Floor and back of a mains bench instrument; it carries the power parts and is their earth. x from mid-width, y from the front, z from the bench, in mm.
- Cover: 420 wide, R30 front corners; meets the base at y 0, z 54.1 (the chin's inner face; its outer face is at z 52 there) and at y 333, z 210.
- Floor (z 10), M4: feet (±173,75/299), cover (±199,80/285), tray (−80±70,266±33), cable clip (146,160).
- Floor, M3: supply (101.5±52.5,258.5±38.5), boards (−183/−38/107,60/200). Ø14 drain at (147,72.5), three screws on R14 at 60/180/300°.
- Back, (x,z): cover M4 (±199,185); 60 mm fan (−60,172), pitch 50; chargers M3 (−150±24,85±39), (5±24,85±39); board M3 (67/177,130/200); earth studs M4 (112,70), (−108,160); Ø12 socket (75,80); inlet 27.5×47.5 (150,80), snaps into 1.5 mm.
- Air enters by the floor.
- Instrument 10 kg; earth bond 0.1 ohm.
- 300 a year.

One piece of steel from front to back gives every earth point the same low-resistance path, with no joint to bond. I use 1.5 mm DC01, the thickness the inlet snaps into. It is laser cut, so the many holes cost no tooling at 300 a year.

The front rises at 45 degrees as a chin to meet the cover, and the rear wall stands square. Both bends are R25 outside, and the chin's edge is trimmed to follow the cover's R30 corners.

Feet, clip and boards get holes for clinched fasteners, 5.4 mm for M4 and 4.2 mm for M3, so nobody has to hold a nut inside. The cover's screws get 4.8 mm holes, which leave room for a cover that is slightly off size.

Air enters through 31 floor slots of 16 × 3.5 mm and leaves through eight slots that form the fan's guard. Hands lift the instrument here, so the outline and vents have a 0.3 mm edge break. The steel is powder coated, with the earth points masked.

The part in CadQuery (millimetres):

```python
"""Base."""

from math import cos, radians, sin, tan
import cadquery as cq

WIDTH, DEPTH = 420, 333
UNDER_Z = 10
CHIN_Z = 52
CHIN_ANGLE = 45
CORNER_R = 30
ROUND_R = 25
SPLIT_Z = 210  # the cover meets the rear wall here
ABS_T = 3
STEEL_T = 1.5
BLOCK = 16
EDGE_BREAK = 0.3  # on the base, where hands lift it
M3_CLEAR = 3.4
M4_CLEAR = 4.5
M4_LOOSE = 4.8
M3_CLINCH = 4.2
M4_CLINCH = 5.4
INSIDE_X = WIDTH / 2 - ABS_T
FLOOR_Z = UNDER_Z + STEEL_T
SIDES = (-1, 1)
HINGE_X = 147
FEET = [(side * 173, y) for side in SIDES for y in (75, 299)]
FLOOR_SCREWS = [(side * (INSIDE_X - BLOCK / 2), y) for side in SIDES for y in (80, 285)]
REAR_SCREWS = [(side * (INSIDE_X - BLOCK / 2), 185) for side in SIDES]
SUPPLY_AT = (101.5, 258.5)
SUPPLY_HOLES = (77, 105)
CHARGERS = [(-150, 85), (5, 85)]
CHARGER_HOLES = (48, 78)
INLET_AT, INLET_CUT = (150, 80), (27.5, 47.5)
SOCKET_AT, SOCKET_D = (75, 80), 12
EARTHS = [(112, 70), (-108, 160)]  # studs for the mains and the high-voltage capacitors
FUNNEL_AT = (HINGE_X, 72.5)
FUNNEL_BOSS_R = 14
PIPE_D = 14
CLAMP_AT = (146, 160)
FAN_AT = (-60, 172)
FAN_PITCH = 50
VENT_W = 3.5
VENT_PITCH = 7
TRAY_AT = (-80, 266)
TRAY_SCREWS = (140, 66)
STACK_AT = (-188, 55)
STACK_HOLES = [(x, y) for x in (5, 150, 295) for y in (5, 145)]
CONTROL_AT = (62, 125)
CONTROL_HOLES = [(x, y) for x in (5, 115) for y in (5, 75)]


def grid(pitch, at=(0, 0)):
    return [(at[0] + i * pitch[0] / 2, at[1] + j * pitch[1] / 2) for i in SIDES for j in SIDES]


CHIN = cq.Plane(
    origin=(0, 0, CHIN_Z),
    xDir=(1, 0, 0),
    normal=(0, sin(radians(CHIN_ANGLE)), cos(radians(CHIN_ANGLE))),
)
SUPPLY_SCREWS = grid(SUPPLY_HOLES[::-1], SUPPLY_AT)
CHARGER_SCREWS = [place for at in CHARGERS for place in grid(CHARGER_HOLES, at)]
FUNNEL_SCREWS = [
    (FUNNEL_AT[0] + FUNNEL_BOSS_R * cos(radians(turn)), FUNNEL_AT[1] + FUNNEL_BOSS_R * sin(radians(turn)))
    for turn in (60, 180, 300)
]


def base_section():
    """Section of the bent sheet, with its outer face drawn first."""
    along, up = cos(radians(CHIN_ANGLE)), sin(radians(CHIN_ANGLE))
    bend_y = CHIN_Z - UNDER_Z
    setback = ROUND_R * tan(radians(CHIN_ANGLE / 2))
    chin_end = (bend_y - setback * along, UNDER_Z + setback * up)
    return (
        cq.Workplane("YZ", origin=(-WIDTH / 2, 0, 0))
        .moveTo(-5, CHIN_Z + 5)
        .lineTo(*chin_end)
        .tangentArcPoint((bend_y + setback, UNDER_Z), relative=False)
        .lineTo(DEPTH - ROUND_R, UNDER_Z)
        .tangentArcPoint((DEPTH, UNDER_Z + ROUND_R), relative=False)
        .lineTo(DEPTH, SPLIT_Z)
        .lineTo(DEPTH - STEEL_T, SPLIT_Z)
        .lineTo(DEPTH - STEEL_T, UNDER_Z + ROUND_R)
        .tangentArcPoint((DEPTH - ROUND_R, FLOOR_Z), relative=False)
        .lineTo(bend_y + setback, FLOOR_Z)
        .tangentArcPoint((chin_end[0] + STEEL_T * up, chin_end[1] + STEEL_T * along), relative=False)
        .lineTo(-5 + STEEL_T * up, CHIN_Z + 5 + STEEL_T * along)
        .close()
    )


def nose_waste(plane, angle, thickness):
    """What is cut from a sheet that slopes by angle, so that its inner edge lies on the rounded front of the cover."""
    reach = CORNER_R / cos(radians(angle))
    outside = WIDTH / 2 + 5
    return (
        cq.Workplane(plane)
        .center(0, -thickness * tan(radians(angle)))
        .moveTo(outside, -10)
        .lineTo(-outside, -10)
        .lineTo(-outside, reach)
        .lineTo(-WIDTH / 2, reach)
        .ellipseArc(CORNER_R, reach, 180, 270)
        .lineTo(WIDTH / 2 - CORNER_R, 0)
        .ellipseArc(CORNER_R, reach, 270, 360)
        .lineTo(outside, reach)
        .close()
        .extrude(thickness)
    )


base = base_section().extrude(WIDTH).cut(nose_waste(CHIN, CHIN_ANGLE, STEEL_T))

# the outline, on both faces
base = (
    base.faces()
    .filter(lambda f: f.Area() < 2 * WIDTH * STEEL_T)
    .edges()
    .filter(lambda e: e.Length() > 2 * STEEL_T)
    .chamfer(EDGE_BREAK)
)

# floor
floor = cq.Workplane("XY", origin=(0, 0, UNDER_Z))
for d, places in (
    (M4_CLINCH, [*FEET, CLAMP_AT]),
    (M4_LOOSE, FLOOR_SCREWS),
    (M4_CLEAR, grid(TRAY_SCREWS, TRAY_AT)),
    (M3_CLEAR, SUPPLY_SCREWS + FUNNEL_SCREWS),
    (PIPE_D + 1, [FUNNEL_AT]),
    (M3_CLINCH, [(STACK_AT[0] + x, STACK_AT[1] + y) for x, y in STACK_HOLES]),
):
    base = base.cut(floor.pushPoints(places).circle(d / 2).extrude(STEEL_T))
base = base.cut(  # air inlet
    floor.center(TRAY_AT[0], 216).rarray(VENT_PITCH, 1, 31, 1).slot2D(16, VENT_W, 90).extrude(STEEL_T)
)

# rear wall
rear = cq.Workplane("XZ", origin=(0, DEPTH, 0))
for d, places in (
    (M4_LOOSE, REAR_SCREWS),
    (5, grid((FAN_PITCH, FAN_PITCH), FAN_AT)),
    (4, EARTHS),
    (SOCKET_D + 0.2, [SOCKET_AT]),
    (M3_CLEAR, CHARGER_SCREWS),
    (M3_CLINCH, [(CONTROL_AT[0] + x, CONTROL_AT[1] + y) for x, y in CONTROL_HOLES]),
):
    base = base.cut(rear.pushPoints(places).circle(d / 2).extrude(STEEL_T))
base = base.cut(  # IEC 60320 C14 inlet
    rear.center(*INLET_AT).rect(*INLET_CUT).extrude(STEEL_T).edges("|Y").fillet(1)
)
for k, length in enumerate((28, 44, 52, 56, 56, 52, 44, 28)):  # fan guard
    base = base.cut(
        rear.pushPoints([(FAN_AT[0] + (k - 3.5) * VENT_PITCH, FAN_AT[1])])
        .slot2D(length, VENT_W + 1, 90)
        .extrude(STEEL_T)
    )

# the vents, from outside
openings = base.faces("<Z").val().innerWires() + base.faces(">Y").val().innerWires()
vent_edges = [e for opening in openings if len(opening.Edges()) == 4 for e in opening.Edges()]
base = base.newObject(vent_edges).chamfer(EDGE_BREAK)

result = base
```
